- Purpose: the floor member under the rear of a squat machine's two standing decks. It is also the landing place for the lowered load.
- Datum: the machine's centre plane; sizes are to each side.
- Steel legs, 101.6 mm across, stand on it at 134 and 380 mm.
- The decks above reach out to 518 mm. The floor supports should not lie inside that.
- Rubber shoes for 4 x 2 inch tube (101.6 x 50.8 mm), 62 mm deep, go on the ends.
- A rubber block lands on top at the datum: 80 mm across the member, 20 mm along it, 1.9 kN at rest, now and then after a small drop.
- At that moment a 160 kg lifter may stand over the inner legs.
- Gym floor, wiped daily.
- Quantity: 120 a year.

The shoes should begin where the decks end, so each half is 518 + 62 = 580 mm and the tube 1,160 mm. It lies flat: the 80 mm block then lands inside the 91.6 mm between the rounded corners.

The shoes' middles are 549 mm out. The landed load gives 1,900 × 1,098 / 4 = 522 N m, and the lifter adds 785 × 415 = 326 N m. Over about 15,000 mm³ that is 57 MPa. I still take S355 with a 3 mm wall, because a drop multiplies the landing force and the block presses on the bare top wall between the legs.

It is a plain length of 101.6 x 50.8 mm tube, sawn square, with no holes to weaken the middle. It is powder-coated after welding.

CAD program (FreeCAD, mm):

```python
"""Middle floor tube."""

import FreeCAD as App
import Part
from FreeCAD import Vector

CORNER = 5
HEAVY_WALL = 3  # for the landed load
FLOOR_W, FLOOR_H = 101.6, 50.8
MIDDLE_L = 1160


def rounded_bar(w, h, radius):
    bar = Part.makeBox(MIDDLE_L, w, h, Vector(-MIDDLE_L / 2, -w / 2, -h / 2))
    long_edges = [e for e in bar.Edges if abs(e.tangentAt(e.FirstParameter).x) > 0.99]
    return bar.makeFillet(radius, long_edges)


w = FLOOR_W
h = FLOOR_H
wall = HEAVY_WALL
corner = CORNER

bore = rounded_bar(w - 2 * wall, h - 2 * wall, corner - wall)

result = rounded_bar(w, h, corner).cut(bore)
Part.show(result)
```
